A camera aircraft lifts on eight directly driven propellers. This one turns anticlockwise seen from above, and 1,200 are needed a year.

- Thrust: 10 N in hover and 20 N at 7,400 rpm, for at most 0.4 N m from the motor.
- The next rotor's axis is 421 mm away and carries a propeller of the same size; keep at least 50 mm between the tips.
- It sits on a flat seat 25 mm across. A 6 mm stud rises 20 mm from the seat and is threaded over its last 9 mm. A 2 mm washer, 16 mm across, and a nut clamp it; the nut needs at least 5 mm of thread.
- Out-of-balance force at full speed: under 0.5 N, because a camera hangs from the same frame.
- Flown outdoors in dry weather, but set down on damp grass.

I rout it from beech on both faces, then sand and varnish it against damp. The wood is stiff along the blade, and a cutter needs no mould.

The diameter is 356 mm, which leaves 65 mm between tips. The pitch is 120 mm: at 7,400 rpm that advances 14.8 m/s, well above the roughly 9 m/s of air speed through the disc at 20 N.

The hub is 12 mm high, so with the washer the nut keeps 6 mm of stud. The blade is widest, 30 mm, at 76 mm out and thins from there to 1.5 mm at the tip. Its aerofoil is flat underneath, with edges 0.8 mm thick. With 10 N a blade acting 125 mm out, a full 27 × 4.3 mm rectangle at 51 mm would see 9 MPa. The aerofoil sees perhaps twice that, still far below beech's strength.

Balancing to 0.4 g mm after the last coat leaves 0.24 N at full speed. But play on the stud adds to that. A plain 6.1 mm bore would let the propeller, about 21 g without a bush, sit 0.05 mm off the stud's axis. That would add 1.05 g mm, or 0.63 N, so the force could reach 0.87 N and miss the 0.5 N limit by 0.37 N. A closer bore in the beech itself would not last: 3% more moisture opens 6 mm by about 0.05 mm across the grain. So the hub has an aluminium bush, 8 mm outside and 11 mm long, bonded in 0.5 mm below each face so that the nut still clamps wood. Its bore is reamed to 6 mm H7 before balancing. I ask the stud's designer to turn it to h8 and true to the motor's axis. The propeller, about 22 g with its bush, then sits at most 0.015 mm off the axis, which adds 0.20 N, 0.44 N in all. The model below draws wood and bush as one solid.

The part in build123d (millimetres):

```python
"""Anticlockwise propeller. Balanced on a mandrel to 0.4 g mm, and its tips tracked within 1 mm, after its last coat."""

import math
from build123d import *

PROP_HUB_H, PROP_PITCH, PROP_BORE, PROP_EDGE = 12, 120, 6, 0.8  # the bore is reamed to H7 before balancing
BUSH_D, BUSH_INSET = 8, 0.5  # an aluminium bush, bonded in below both faces of the hub; drawn as one with the wood
PROP_R = 178
BLADE = [  # at even steps from the hub to the tip: width, thickness, share of the hub's square section
    (26, 13, 1), (22, 11.5, 0.8), (20, 7.5, 0.3), (23, 5.2, 0.05), (27, 4.3, 0), (29.5, 3.8, 0), (30, 3.5, 0), (29, 3.2, 0),
    (27.5, 3, 0), (25.5, 2.7, 0), (23, 2.5, 0), (20.5, 2.2, 0), (17.5, 2, 0), (14, 1.8, 0), (8, 1.5, 0),
]
CUT = Mode.SUBTRACT


def blade_section(x, width, thickness, square):
    """The blade at x: a flat-bottomed aerofoil set to the pitch, which fills out to the square hub."""
    slope = (1 - square) * min(PROP_PITCH / (2 * math.pi * max(abs(x), 1)), 0.38)
    lead = math.copysign(1, x)
    upper, lower = [], []
    for k in range(7):
        y = width * (k / 6 - 0.5)
        back = 0.5 - lead * y / width
        hump = (thickness - PROP_EDGE) * 6.75 * back * (1 - back) ** 2 if back < 1 / 3 else (thickness - PROP_EDGE) * (1 - ((back - 1 / 3) * 1.5) ** 2)
        middle = PROP_HUB_H / 2 + lead * y * slope
        under = middle - (1 - square) * thickness / 3 - square * thickness / 2
        lower.append((y, under))
        upper.append((y, under + (1 - square) * (PROP_EDGE + hump) + square * thickness))
    with BuildSketch(Plane.YZ.offset(x)) as sketch:
        with BuildLine():
            Spline(*lower)
            Line(lower[-1], upper[-1])
            Spline(*upper[::-1])
            Line(upper[0], lower[0])
        make_face()
    return sketch.sketch


last = len(BLADE) - 1
with BuildPart() as part:
    loft([blade_section(PROP_R * k / last, *BLADE[abs(k)]) for k in range(-last, last + 1)])
    with Locations((0, 0, -2), (0, 0, PROP_HUB_H + 2)):
        Box(60, 60, 4, mode=CUT)
    Cylinder(PROP_BORE / 2, 2 * PROP_HUB_H + 2, mode=CUT)
    with Locations((0, 0, 0), (0, 0, PROP_HUB_H)):
        Cylinder(BUSH_D / 2, 2 * BUSH_INSET, mode=CUT)

result = part.part
```
